Two contactors stand side by side, and their first poles must be linked at the top. Annual need: 1,200.

Take the middle between the two clamp mouths as datum, with y up out of the mouths and z forward from the middle of the clamped bar. The mouths are 67 mm apart. Each takes a bar 2 mm thick and up to 9 wide, 13 mm deep.

Phases two and three have links of their own. Their pins rise 17.5 and 35 mm to the right of yours, in the plane z = 0, and their cross-pieces lie at y = 19 and y = 28. Keep at least 5.5 mm of air to both. A cover's inner face is at z = 30.5.

The link carries 200 A for two starts of 15 s. In a fault the second phase repels it with about 320 N; a grooved block over the front edges of all three cross-pieces takes that force.

The link has to cross in front of two other phases' pins, so a flat bar between the mouths would touch them. I fold a 2 mm copper blank once: two 9 mm pins rise 10 mm out of the clamps, then turn forward, and only the last 9 mm, from z = 17 to 26, joins them. The other pins pass behind with 16 mm of air.

At a height of 10 the cross-piece lies 9 mm below the next one, which leaves 7 mm between bare faces. Its front edge stays 4.5 mm inside the cover and is free for the block.

The section is 9 × 2 throughout. At 200 A that is 11 A/mm², too much for continuous use, but over 30 s it warms the bar only about 20 K.

Laser and brake need no tool of their own. The bar is tinned, then epoxy-coated except for the clamped tips.

CAD program (OpenSCAD, mm):

```openscad
// Bridge bar L1.

$fn = 96;

POWER_X = 65;
LARGE_W = 55;  // 65 A contactor: case
CLAMP_DEPTH = 13;
AUX_W = 12;
START_X = POWER_X - LARGE_W - AUX_W;
BAR_W = 9;
BAR_T = 2;
BRIDGE_RISE = [10, 19, 28];
BRIDGE_REACH = 26;
eps = 0.01;

function span(size, middle = 0) = [middle - size / 2, middle + size / 2];

function arc(centre, r, from, to, steps = $fn / 4) =
    [for (i = [0:steps])
        let (a = from + (to - from) * i / steps)
        centre + r * [cos(a), sin(a)]];

// A pad or pocket between two values on each axis.
module block(x, y, z) {
    translate([x[0], y[0], z[0]])
        cube([x[1] - x[0], y[1] - y[0], z[1] - z[0]]);
}

// The section of a sheet t thick whose middle runs from start along the first axis
// to rise, then up to reach, with a square bend of inside radius t.
module folded(start, rise, reach, t) {
    centre = [rise - 1.5 * t, 1.5 * t];
    polygon(concat(
        [[start, -t / 2]],
        arc(centre, 2 * t, -90, 0),
        [[rise + t / 2, reach], [rise - t / 2, reach]],
        arc(centre, t, 0, -90),
        [[start, t / 2]]
    ));
}

pins = 2;
pitch = POWER_X - START_X;
pin_w = BAR_W;
rise = BRIDGE_RISE[0];

module bar() {
    difference() {
        rotate([90, 0, 90])
            linear_extrude((pins - 1) * pitch + pin_w, center = true)
                folded(-CLAMP_DEPTH, rise, BRIDGE_REACH, BAR_T);
        for (k = [0:pins - 2])
            block(span(pitch - pin_w, (k + 1 - pins / 2) * pitch),
                  [-CLAMP_DEPTH - eps, rise + BAR_T],
                  [-BAR_T, BRIDGE_REACH - BAR_W]);
    }
}

bar();
```
